Please design a bearing for the undriven shafts of a plywood walking toy. The shaft is 2 mm plated steel and turns at 100 rpm.

Datum is the inner face of a 2.5 mm plywood plate, on the shaft's axis. The plate has a 3 mm hole there and 2 mm holes 5 mm to each side, along a leg 12 mm wide. Two 1.7 × 6 mm tapping screws come through those from outside. Along the leg, another part begins 8 mm from the axis. Inward, the shaft reaches 18 mm, and a 3.5 mm retaining collar must still fit on it behind your part.

A leg hangs on the shaft 15 mm outside the datum and can load it with 32 N when a child leans on the toy. The shaft may tilt by 2° at most. It runs dry. We need 80,000 a year.

Tilt decides the length. With 0.2 mm of play in a 2.2 mm bore, a bush 7.5 mm long bears over 6.9 mm between its chamfers, which gives 1.7°. Bearing in the plywood alone would give more than twice that.

Acetal runs dry on steel and takes a screw thread, and at this volume moulding is the obvious process. The flange is 15 × 6.5 × 3 mm: it ends 7.5 mm from the axis, clear of the neighbour, and stays well inside the leg. Its two 1.3 mm pilot holes let the screws cut their own threads in the flange.

Beyond the flange a plain 5 mm boss carries the rest of the bore, and its end is the face that the collar runs against. The mould parts at half the flange's thickness, with 1° of draft each way.

The model, in OpenSCAD:

```openscad
// Bush. The flange lies on z = 0, against the plywood.

$fn = 96;

RUN_D = 2.2;  // in a moulded bush, 0.2 of play
LEAD_IN = 0.3;
DRAFT = 1;
EDGE_R = 0.4;
FLANGE_L = 15;
FLANGE_W = 6.5;
FLANGE_T = 3;
FLANGE_R = 3;
BUSH_D = 5;
BUSH_L = 7.5;
BUSH_SCREW_PITCH = 10;
BUSH_PILOT_D = 1.3;

eps = 0.01;

function arc(x, y, r, from, to, steps = 24) =
    [for (i = [0:steps]) let (a = from + (to - from) * i / steps) [x + r * cos(a), y + r * sin(a)]];

// Widest at half its thickness, drafted towards both faces.
module flange() {
    half = FLANGE_T / 2;
    end_r = FLANGE_R - half * tan(DRAFT);
    hull()
        for (x = [-1, 1], y = [-1, 1])
            translate([x * (FLANGE_L / 2 - FLANGE_R), y * (FLANGE_W / 2 - FLANGE_R), 0]) {
                cylinder(h = half, r1 = end_r, r2 = FLANGE_R);
                translate([0, 0, half])
                    cylinder(h = half, r1 = FLANGE_R, r2 = end_r);
            }
}

// The drafted barrel, with a fillet at its foot and a rounded top edge.
module barrel() {
    foot_x = BUSH_D / 2 - EDGE_R * tan(DRAFT) + EDGE_R / cos(DRAFT);
    top_x = BUSH_D / 2 - (BUSH_L - FLANGE_T - EDGE_R) * tan(DRAFT) - EDGE_R / cos(DRAFT);
    rotate_extrude()
        polygon(concat(
            [[0, FLANGE_T / 2], [foot_x, FLANGE_T / 2]],
            arc(foot_x, FLANGE_T + EDGE_R, EDGE_R, 270, 180 + DRAFT),
            arc(top_x, BUSH_L - EDGE_R, EDGE_R, DRAFT, 90),
            [[0, BUSH_L]]
        ));
}

// The running bore, with a lead-in at both ends.
module bore() {
    r = RUN_D / 2;
    mouth_r = r + LEAD_IN + eps;
    rotate_extrude()
        polygon([
            [0, -eps],
            [mouth_r, -eps],
            [r, LEAD_IN],
            [r, BUSH_L - LEAD_IN],
            [mouth_r, BUSH_L + eps],
            [0, BUSH_L + eps]
        ]);
}

difference() {
    union() {
        flange();
        barrel();
    }
    bore();
    for (x = [-1, 1])
        translate([x * BUSH_SCREW_PITCH / 2, 0, -eps])
            cylinder(h = FLANGE_T + 2 * eps, d = BUSH_PILOT_D);
}
```
